Front wall of a welded steel pedestal that carries a robot arm. Datum: middle of the lower edge, seen from outside, with y up the wall.

The pedestal is 576 mm wide at this wall's foot and 520 mm at its top. Bottom and top plates are 1,210 mm apart, and the wall leans inward by 1.3°. Side walls meet it from behind, at its edges.

It must take:
- a door covering x = -260 to 247 and y = 225 to 755, through which a box 450 mm wide and 400 mm high passes;
- hinges with M4 screws at x = 263, y = 302, 328, 644 and 670;
- two latch tongues that catch behind the wall at x = -257 to -263;
- a 232 x 114 mm cover plate at y = 1,088, with M4 screws on 210 x 94 mm, over a hole for push buttons at least 170 x 75 mm;
- its share of a 1,700 Nm tipping moment.

400 a year.

This is a flat trapezoid, so it is laser-cut from 5 mm S235, tapped, welded in and powder coated with the pedestal. Five millimetres also gives the M4 screws a full thread, without nuts behind the wall.

The door opening is 497 x 520 mm, so that the door laps it by 5 mm all round. Its left edge, at x = -255, leaves the latch tongues solid wall to catch on. At the top of the opening only 16 mm of wall remains on that side, and 29 mm beside the hinges. If these two strips carried the wall's whole share alone, 1,700 Nm over the pedestal's 541 mm width would put 3.1 kN on 221 mm2, or 14 N/mm2.

The upper hole is 190 x 84 mm and has its four M4 threads just outside its corners. All inner corners are rounded.

The model, in build123d:

```python
"""Riser front."""

import math
from build123d import *

class Sizes:
    """A named group of sizes."""

    def __init__(self, **sizes):
        self.__dict__.update(sizes)


RISER_HEIGHT = 1270
EDGE = 0.5
PITCH = {2.5: 0.45, 3: 0.5, 4: 0.7, 5: 0.8, 6: 1, 8: 1.25, 10: 1.5, 14: 2, 16: 2}
RISER_TOP, RISER_BOTTOM, RISER_PLATE, RISER_WALL = 520, 576, 20, 5
WALL_RISE = RISER_HEIGHT - 3 * RISER_PLATE
WALL_LEAN = math.atan((RISER_BOTTOM - RISER_TOP) / 2 / WALL_RISE)
WALL_LENGTH = (WALL_RISE - RISER_WALL * math.sin(WALL_LEAN)) / math.cos(WALL_LEAN)
DOOR_X = (-260, 247)
DOOR_Y = (225, 755)
DOOR_LAP = 5
HINGE_X = 250
HINGE_YS = (315, 657)
HINGE_SCREWS = (13, 26)
BLANK_Y = 1088
BLANK_SCREWS = (210, 94)


def grid(dx, dy, nx=2, ny=2, centre=(0, 0)):
    return [(centre[0] + dx * (i - (nx - 1) / 2), centre[1] + dy * (j - (ny - 1) / 2)) for i in range(nx) for j in range(ny)]


def above(z):
    return Plane.XY.offset(z)


def broken(corners, edge=EDGE):
    """A half section, (diameter, z) counter-clockwise, as (radius, z) with a chamfer on each square outside corner."""
    points, out = [Vector(d / 2, z) for d, z in corners], []
    for before, at, after in zip(points[-1:] + points, points, points[1:] + points[:1]):
        a, b = at - before, after - at
        if at.X > 0 and a.cross(b).Z > 0 and abs(a.dot(b)) < 1e-6:
            size = min(edge, 0.4 * a.length, 0.4 * b.length)
            out += [at - a.normalized() * size, at + b.normalized() * size]
        else:
            out.append(at)
    return [(p.X, p.Y) for p in out]


def section(corners, edge=EDGE):
    with BuildSketch(Plane.XZ) as half:
        Polygon(*(broken(corners, edge) if edge else [(d / 2, z) for d, z in corners]), align=None)
    return half.sketch


def drilled(plane, spots, d, depth, through=True, sink=None, flat=False, reamed=False):
    """Like holes that enter from a plane; sink is a counterbore's (diameter, depth)."""
    return Sizes(plane=plane, spots=spots, d=d, depth=depth, through=through, sink=sink, flat=flat, reamed=reamed, pitch=None)


def tapped(plane, spots, m, depth, through=False, pitch=None):
    holes = drilled(plane, spots, m, depth, through)
    holes.pitch = pitch or PITCH[m]
    holes.core, holes.core_depth = round((m - holes.pitch) * 20) / 20, depth + 2 * holes.pitch
    return holes


def drill(*sets):
    """Cuts sets of holes in the part that is being built."""
    cutters = []
    for holes in sets:
        steps = [holes.sink, (holes.d, holes.depth + EDGE * holes.through), holes.pitch and not holes.through and (holes.core, holes.core_depth)]
        corners = [(0, 0)]
        for d, depth in filter(None, steps):
            corners += [(d, corners[-1][1]), (d, -depth)]
        with BuildPart(mode=Mode.PRIVATE) as hole:
            revolve(section([(0, corners[-1][1]), *corners[::-1]], 0), Axis.Z)
        cutters += [holes.plane.location * Pos(x, y) * hole.part for x, y in holes.spots]
    add(cutters, mode=Mode.SUBTRACT)


def wall_outline(less=0):
    low, high = RISER_BOTTOM / 2 - less, RISER_TOP / 2 - less
    with BuildSketch() as outline:
        Polygon((-low, 0), (low, 0), (high, WALL_LENGTH), (-high, WALL_LENGTH), align=None)
    return outline.sketch


DOOR_CENTRE = (sum(DOOR_X) / 2, sum(DOOR_Y) / 2)
DOOR = (DOOR_X[1] - DOOR_X[0], DOOR_Y[1] - DOOR_Y[0])


def hinge_spots(side):
    return [p for y in HINGE_YS for p in grid(0, HINGE_SCREWS[1], 1, 2, (HINGE_X + side * HINGE_SCREWS[0], y))]


def front_outline():
    with BuildSketch() as outline:
        add(wall_outline())
        with Locations(DOOR_CENTRE):
            RectangleRounded(DOOR[0] - 2 * DOOR_LAP, DOOR[1] - 2 * DOOR_LAP, 10, mode=Mode.SUBTRACT)
        with Locations((0, BLANK_Y)):
            RectangleRounded(BLANK_SCREWS[0] - 20, BLANK_SCREWS[1] - 10, 6, mode=Mode.SUBTRACT)
    return outline.sketch


def front_holes():
    return [tapped(above(RISER_WALL), hinge_spots(1) + grid(*BLANK_SCREWS, centre=(0, BLANK_Y)), 4, RISER_WALL, through=True)]


with BuildPart() as wall:
    extrude(front_outline(), amount=RISER_WALL)
    drill(*front_holes())

result = wall.part
```
